Body and cylinder of a pneumatic two-jaw gripper. Datum: centre of base, z up, x across jaws. 500 a year.

- Piston: 57.15 mm bore, z 9.8 to 61.8. Cap below: 60.15 mm flange to z 4.2, 58.25 mm spigot to z 9.1; spiral ring groove 61.9 × 1 mm from z 2.
- Rod 15.85 mm; bush 25.45 × 4 mm from z 63, seal 22.2 mm above.
- Cross bar: 18.97 mm round ends at y ±12; lands at z 73.66.
- Jaws: 32.35 mm wide, pivots x ±41.275, z 98.425; four 12.7 × 14.3 mm needle cups. Heels dip to z 69.0.
- Top block, z 127: 1/4-20 at y ±27.94; 1/8 in dowels at (−8.5, −24.5), (8.5, 24.5).
- Base: 5/16-18 at (±39.7, ±22.2). Back: 3/8-16 at x ±39.7, z 31.75 and 57.15. 1/4 in dowels midway between screws, x ±39.7.
- Two 1/8 NPT ports; 1/4 in switches outside.
- 8.3 bar; 5.7 kN outward per bearing. Oily dust.

Cylinder, bearings and slides must stay in line, so one block carries them all. It is milled from 6061-T6 bar, which at 500 a year needs no casting tool, and hard anodised so that piston and bar run on a hard surface. Sliding bores and cheeks are cut 0.03 mm oversize for the coat.

The slot runs right across, so the jaws can lie flat. The wall under the bar stays at z 73.66 for the stop, while two wells beside it go down to 67.31 mm and clear the heels by 1.7 mm. That leaves 4.3 mm over the cylinder.

Every seal enters over a 20° cone. The lower air drilling opens into a 58.4 mm bore, so the piston seal doesn't scrape over its edge.

The switch slot leaves 2.9 mm of wall at the pressurised cap bore: 0.83 × 29.2 / 2.9 = 8 MPa. Outside each bearing seat 3.2 mm remains, which shears at 5,700 N / (2 × 3.2 × 14.3 mm) = 62 MPa.

The model, in CadQuery:

```python
"""Body."""

import math
import cadquery as cq


class Thread:
    def __init__(self, name, d, pitch, drill):
        self.name, self.d, self.pitch, self.drill = name, d, pitch, drill


INCH = 25.4
EDGE = 0.3  # broken edges, and the lead-in of small holes
LEAD_IN = 0.5  # lead-in of bores and seats
SEAL_LEAD, SEAL_LEAD_ANGLE = 1.5, 20  # the cones that seals pass over
COAT = 0.03  # hard anodising closes a bore or slot by this much, so those that take it are cut oversize
DRILL_POINT, JIG_DRILL_POINT = 140, 118
UNC_1_4 = Thread("1/4-20 UNC", 6.35, 1.27, 5.1)
UNC_5_16 = Thread("5/16-18 UNC", 7.938, 1.411, 6.6)
UNC_3_8 = Thread("3/8-16 UNC", 9.525, 1.588, 8.0)
NPT_1_8 = Thread("1/8-27 NPT", 10.242, 0.941, 8.731)
BODY_W, BODY_D, BODY_H = 4 * INCH, 2.75 * INCH, 5 * INCH
PIVOT_X, PIVOT_Z = 1.625 * INCH, 3.875 * INCH
SLOT_FLOOR = 2.65 * INCH
WALL_HALF, WELL_R = 16, 10  # the dividing wall stands higher between the two heel wells
GUIDE_D, GUIDE_Y = 0.75 * INCH, 12  # half-round guideways in both cheeks
BORE, BORE_TOP = 2.25 * INCH, 63
CAP_SEAT_D, CAP_SEAT_Z = 2.375 * INCH, 4.4
CAP_BORE_D, CAP_BORE_Z = 58.4, 11.5  # wider than the piston's seal, which so passes the lower feed untouched
GLAND_D, GLAND_H, THROAT_D = 0.875 * INCH, 4.1, 19.5  # for a 5/8 x 7/8 in rod seal with wiper lip
PORT_X, PORT_Z = -1.1 * INCH, (0.375 * INCH, 2.23 * INCH)
PORT_THREAD, PORT_DEPTH = 10, 13
FEED_D, FEED_OFF, FEED_DEPTH = 2.5, 2.6, (7, 14)  # each feed starts square on the cone at its port's floor
FEED_TURN = (10, 80)  # from inward to upward: the lower enters above the cap's seal, the upper above the wear band's travel
SWITCH_X, SWITCH_TOP, SWITCH_WINDOW = 0.4375 * INCH, 4 * INCH, 1 * INCH
SWITCH_MOUTH, SWITCH_HEAD, SWITCH_DEPTH = 5.2, 6.4, 3.8
SWITCH_LIP = 1
MOUNT_X = 3.125 * INCH / 2
BASE_MOUNT_Y, BASE_MOUNT_DEPTH = 1.75 * INCH / 2, 0.625 * INCH
BACK_MOUNT_Z, BACK_MOUNT_PITCH, BACK_MOUNT_DEPTH = 1.75 * INCH, 1 * INCH, 0.75 * INCH
MOUNT_DOWEL_D, MOUNT_DOWEL_DEPTH = 0.25 * INCH, 10
TAP_RUNOUT = 3  # pitches drilled past a blind thread
SCREW_Y = 1.1 * INCH
SCREW_THREAD = 16
DOWEL_D = 0.125 * INCH
DOWEL_X = 8.5
DOWEL_Y = 24.5
DOWEL_SEAT_DEPTH = 7.5
JAW_W = 1.25 * INCH
HEEL_PIN_OUT, HEEL_PIN_DOWN = 0.1 * INCH, 0.825 * INCH
PAD_H = 0.3
SIDE_PLAY = 0.05
PAD_Y = JAW_W / 2 + PAD_H
SLOT_W = 2 * PAD_Y + SIDE_PLAY + COAT
BEARING_OD = 0.5 * INCH
BEARING_SEAT_D = BEARING_OD - 0.03  # near R7, as aluminium wants for a drawn cup
PRESS = 0.02  # holes for pressed dowels are this much under size
LINK_L = 0.95 * INCH
LINK_PIN_D = 0.312 * INCH
BAR_EYE = 7
ROD_D = 15.85
BUSH_SEAT_D = 1 * INCH
BUSH_SEAT_L = 4
BUSH_L = BUSH_SEAT_L + SEAL_LEAD
RING_Z = 2
RING_GROOVE_D = 2.437 * INCH
RING_GROOVE_W = 0.039 * INCH
CLOSED = -4.7
RATED = -4
GIVE = 0.24  # play and spring of pins, eyes and bearings along a link, which the toggle takes up at the full grip
WORKING_BAR = 5.5
FINGER_L = 2 * INCH
GRIP_RATED = 3200
EYE_FRICTION, SEAL_DRAG = 0.08, 40  # of the links' greased eyes under load, and of both sliding seals in N
PULL_AREA = math.pi / 4 * (BORE ** 2 - ROD_D ** 2)


def heel_pin(angle):
    """x and z of the right jaw's heel pin."""
    c, s = math.cos(math.radians(angle)), math.sin(math.radians(angle))
    return PIVOT_X + HEEL_PIN_OUT * c - HEEL_PIN_DOWN * s, PIVOT_Z - HEEL_PIN_OUT * s - HEEL_PIN_DOWN * c


def rated_slope():
    """The links' slope, in radians, at which the working pressure gives the rated grip after friction."""
    x, z = heel_pin(RATED)
    leverage = GRIP_RATED * FINGER_L / (PULL_AREA * WORKING_BAR / 10 - SEAL_DRAG)
    thrust_line = math.atan((PIVOT_Z - z - EYE_FRICTION * LINK_PIN_D / 2) / (leverage + x - PIVOT_X))
    return thrust_line - math.asin(EYE_FRICTION * LINK_PIN_D / LINK_L)


BAR_PIN_X = round(heel_pin(RATED)[0] + GIVE - LINK_L * math.cos(rated_slope()), 2)


def link_slope(angle):
    """Degrees by which the links fall from the cross bar to the heels."""
    return math.degrees(math.acos((heel_pin(angle)[0] - BAR_PIN_X) / LINK_L))


def bar_height(angle):
    return heel_pin(angle)[1] + LINK_L * math.sin(math.radians(link_slope(angle)))


WALL_TOP = round(bar_height(CLOSED) - BAR_EYE, 2)  # the closed stop
GLAND_Z = BORE_TOP + BUSH_L
SEAL_TAPER = math.tan(math.radians(SEAL_LEAD_ANGLE))
SEAL_CONES = [(CAP_BORE_D / 2 + SEAL_LEAD * SEAL_TAPER, CAP_SEAT_Z, CAP_BORE_D / 2),
              (CAP_BORE_D / 2, CAP_BORE_Z, (BORE + COAT) / 2),
              (GLAND_D / 2 + SEAL_LEAD * SEAL_TAPER, BORE_TOP + BUSH_SEAT_L, GLAND_D / 2)]
PIVOTS = [(side * PIVOT_X, PIVOT_Z) for side in (1, -1)]
GUIDES = [(0, side * GUIDE_Y) for side in (1, -1)]
SCREWS = [(0, side * SCREW_Y) for side in (-1, 1)]
DOWELS = [(side * DOWEL_X, side * DOWEL_Y) for side in (-1, 1)]
BASE_MOUNTS = [(a * MOUNT_X, b * BASE_MOUNT_Y) for a, b in ((1, 1), (1, -1), (-1, -1), (-1, 1))]
BACK_MOUNTS = [(a * MOUNT_X, BACK_MOUNT_Z + b * BACK_MOUNT_PITCH / 2) for a, b in ((1, 1), (1, -1), (-1, -1), (-1, 1))]
FRONT = (0, -1, 0)
BACK = (0, 1, 0)
DOWN = (0, 0, -1)
UP = (0, 0, 1)


def cut_holes(body, hole, outward, points):
    """Cut the hole at these points of a face that looks this way."""
    for point in points:
        place = cq.Plane(origin=point, normal=outward).location
        body = body.cut(cq.Workplane(obj=hole.val().moved(place)))
    return body


def point_length(d, point=DRILL_POINT):
    return d / 2 / math.tan(math.radians(point / 2))


def feed(z, turn):
    """Start and direction of the drilling from the port at this height into the cylinder."""
    slant = math.radians(90 - DRILL_POINT / 2)
    outward = cq.Vector(math.cos(math.radians(turn)), 0, math.sin(math.radians(turn)))
    floor = PORT_DEPTH + point_length(NPT_1_8.drill - 2 * FEED_OFF) - BODY_D / 2
    return (cq.Vector(PORT_X, floor, z) + outward * FEED_OFF,
            cq.Vector(BACK) * math.cos(slant) + outward * math.sin(slant))


FEEDS = [(*feed(z, turn), depth) for z, turn, depth in zip(PORT_Z, FEED_TURN, FEED_DEPTH)]


def drilled_depth(thread, depth):
    return round(depth + TAP_RUNOUT * thread.pitch, 1)


def bore(d, depth, lead_in=0.0):
    """A flat-bottomed or through hole, down from the origin."""
    hole = cq.Workplane("XY").circle(d / 2).extrude(-depth)
    if lead_in:
        hole = hole.union(cq.Workplane(obj=cq.Solid.makeCone(
            d / 2 + lead_in, d / 2, lead_in, cq.Vector(0, 0, 0), cq.Vector(DOWN))))
    return hole


def drill(d, depth, lead_in=0.0, point=DRILL_POINT):
    """A blind hole that ends in the drill's point."""
    tip = cq.Solid.makeCone(d / 2, 0, point_length(d, point), cq.Vector(0, 0, -depth), cq.Vector(DOWN))
    return bore(d, depth, lead_in).union(cq.Workplane(obj=tip))


def tap(thread, depth, point=DRILL_POINT):
    return drill(thread.drill, drilled_depth(thread, depth), point=point).union(bore(thread.d, depth, EDGE))


front, cheek = -BODY_D / 2, SLOT_W / 2
body = cq.Workplane("XY").box(BODY_W, BODY_D, BODY_H, centered=(True, True, False)).edges().chamfer(EDGE)

# jaw slot, heel wells and guideways
body = cut_holes(body, bore(GUIDE_D + COAT, BODY_H - WALL_TOP, LEAD_IN), UP, [(x, y, BODY_H) for x, y in GUIDES])
slot = (
    cq.Workplane("YZ")
    .polyline([(-cheek, WALL_TOP), (cheek, WALL_TOP), (cheek, BODY_H - LEAD_IN), (cheek + LEAD_IN, BODY_H),
               (-cheek - LEAD_IN, BODY_H), (-cheek, BODY_H - LEAD_IN)])
    .close()
    .extrude(BODY_W / 2, both=True)
)
wells = (
    cq.Workplane("XY", origin=(0, 0, SLOT_FLOOR))
    .rarray(2 * WALL_HALF + BODY_W, 1, 2, 1)
    .rect(BODY_W, SLOT_W)
    .extrude(WALL_TOP - SLOT_FLOOR)
    .edges("|Z")
    .fillet(WELL_R)
)
body = body.cut(slot).cut(wells)

# cylinder: ring groove, cap seat, cap bore, bore, bush seat, seal gland and the wiper's throat
mouth, bush, gland_top = CAP_SEAT_D / 2, BUSH_SEAT_D / 2, GLAND_Z + GLAND_H
to_cap_bore, to_bore, to_gland = [[(wide, z), (r, z + (wide - r) / SEAL_TAPER)] for wide, z, r in SEAL_CONES]
cylinder = (
    cq.Workplane("XZ")
    .polyline([(0, 0), (mouth + LEAD_IN, 0), (mouth, LEAD_IN), (mouth, RING_Z), (RING_GROOVE_D / 2, RING_Z),
               (RING_GROOVE_D / 2, RING_Z + RING_GROOVE_W), (mouth, RING_Z + RING_GROOVE_W), (mouth, CAP_SEAT_Z),
               *to_cap_bore, *to_bore, ((BORE + COAT) / 2, BORE_TOP),
               (bush + EDGE, BORE_TOP), (bush, BORE_TOP + EDGE), (bush, BORE_TOP + BUSH_SEAT_L), *to_gland,
               (GLAND_D / 2, gland_top), (THROAT_D / 2, gland_top), (THROAT_D / 2, WALL_TOP), (0, WALL_TOP)])
    .close()
    .revolve(360, (0, 0, 0), (0, 1, 0))
)
body = body.cut(cylinder)

# bearing seats, in line through both cheeks
bearing_seat = bore(BEARING_SEAT_D, BODY_D / 2, EDGE)
body = cut_holes(body, bearing_seat, FRONT, [(x, front, z) for x, z in PIVOTS])
body = cut_holes(body, bearing_seat, BACK, [(x, -front, z) for x, z in PIVOTS])

# ports and their feed drillings
port = drill(NPT_1_8.drill, PORT_DEPTH).union(bore(NPT_1_8.d, PORT_THREAD, EDGE))
body = cut_holes(body, port, FRONT, [(PORT_X, front, z) for z in PORT_Z])
for start, along, depth in FEEDS:
    body = cut_holes(body, drill(FEED_D, depth + 1, point=JIG_DRILL_POINT), along * -1, [start - along])

# switch slot
switch_mouth = (
    cq.Workplane("XZ", origin=(0, front, 0))
    .center(SWITCH_X, SWITCH_TOP / 2 - SWITCH_HEAD)
    .rect(SWITCH_MOUTH, SWITCH_TOP)
    .extrude(-SWITCH_DEPTH)
)
switch_window = (
    cq.Workplane("XZ", origin=(0, front, 0))
    .center(SWITCH_X, SWITCH_TOP - SWITCH_WINDOW / 2)
    .slot2D(SWITCH_WINDOW, SWITCH_HEAD, 90)
    .extrude(-SWITCH_DEPTH)
)
switch_head = (
    cq.Workplane("XZ", origin=(0, front + SWITCH_LIP, 0))
    .center(SWITCH_X, SWITCH_TOP / 2 - SWITCH_HEAD)
    .rect(SWITCH_HEAD, SWITCH_TOP)
    .extrude(SWITCH_LIP - SWITCH_DEPTH)
)
body = body.cut(switch_mouth).cut(switch_window).cut(switch_head)

# screws and dowels of the centre block
body = cut_holes(body, tap(UNC_1_4, SCREW_THREAD), UP, [(x, y, BODY_H) for x, y in SCREWS])
body = cut_holes(body, drill(DOWEL_D - PRESS, DOWEL_SEAT_DEPTH, EDGE), UP, [(x, y, BODY_H) for x, y in DOWELS])

# mounting patterns
mount_dowel = drill(MOUNT_DOWEL_D, MOUNT_DOWEL_DEPTH, EDGE)
body = cut_holes(body, tap(UNC_5_16, BASE_MOUNT_DEPTH), DOWN, [(x, y, 0) for x, y in BASE_MOUNTS])
body = cut_holes(body, mount_dowel, DOWN, [(MOUNT_X, 0, 0), (-MOUNT_X, 0, 0)])
body = cut_holes(body, tap(UNC_3_8, BACK_MOUNT_DEPTH), BACK, [(x, -front, z) for x, z in BACK_MOUNTS])
body = cut_holes(body, mount_dowel, BACK, [(MOUNT_X, -front, BACK_MOUNT_Z), (-MOUNT_X, -front, BACK_MOUNT_Z)])

result = body
```
